The user of a gym machine pulls a spring-loaded locking pin to move a carriage. This part is what the fingers hold.

- Datum: the outer face of the pin's hexagonal guide, which is 22.2 mm across flats.
- The pin's 8 mm stem stands 17 mm out of that face at rest. Its last 16 mm is threaded M8.
- The part must not touch the guide at rest, or the pin won't seat fully.
- The pin moves 12 mm outward against 15 N, rising to 30 N.
- Two or three fingers must get a hold from behind, sweaty or not, without a tight pinch.
- It will be knocked by handles and knees, so no sharp edges.
- It must not unscrew in use.
- 2,400 a year, for dry rooms.

Fingers pull best when they hook behind something, so the knob is a mushroom: a 48 mm head on a 16 mm neck. The head's rim is 10 mm deep, and its edge is 23 mm from the guide's face at rest, which is room for fingers. The outer edge is rounded to 4.5 mm. The rim's rear edge, which the fingers pull on, is 3 mm wide. Two square corners there would miss the need for no sharp edges, so both are rounded to 1 mm, which leaves a 1 mm flat between them.

I mould it in PA6-GF30, which stands up to knocks and holds a thread. A solid head would sink, so it is hollow behind, with a 3 mm wall, and the recess also gives the fingertips their hold. The neck's hole is cored in the mould and then tapped M8, 18 mm deep.

The stem screws in 16 mm. That leaves the neck 1 mm clear of the guide, so the pin stops on its own shoulder. Thread locker keeps the knob from working loose. It must be a grade for plastics, as the common anaerobic kind needs metal on both sides to set well.

The model, in FreeCAD:

```python
"""Pop pin knob. z = 0 is the neck's end, 1 mm outside the guide's face at rest; +z points outward, to the head."""

import FreeCAD as App
import Part
from FreeCAD import Vector

STEM_D = 8
KNOB_D, KNOB_H, KNOB_RIM, KNOB_NECK, KNOB_WALL, KNOB_THREAD_L = 48, 32, 10, 16, 3, 16


def circles_at(shape, z):
    return [e for e in shape.Edges if isinstance(e.Curve, Part.Circle) and abs(e.Curve.Center.z - z) < 0.1]


def knob_moulding():
    neck, rim, under = KNOB_NECK / 2, KNOB_D / 2, KNOB_H - KNOB_WALL
    points = [(0, under - 0.5), (3, under - 0.5), (3.3, 0), (neck, 0), (neck + 0.4, under), (rim - KNOB_WALL - 0.2, under),
              (rim - KNOB_WALL, KNOB_H - KNOB_RIM), (rim, KNOB_H - KNOB_RIM), (rim - 0.15, KNOB_H), (0, KNOB_H),
              (0, under - 0.5)]
    section = Part.Face(Part.makePolygon([Vector(x, 0, z) for x, z in points]))
    body = section.revolve(Vector(0, 0, 0), Vector(0, 0, 1), 360)
    body = body.makeFillet(4.5, circles_at(body, KNOB_H))
    body = body.makeFillet(1.5, circles_at(body, under))
    body = body.makeFillet(1, circles_at(body, KNOB_H - KNOB_RIM))  # the rim's rear edge, which the fingers pull on
    return body


knob = knob_moulding()
knob = knob.cut(Part.makeCylinder(3.4, KNOB_THREAD_L + 4.5))  # M8
knob = knob.cut(Part.makeCylinder(STEM_D / 2, KNOB_THREAD_L + 2))

result = knob
Part.show(result)
```
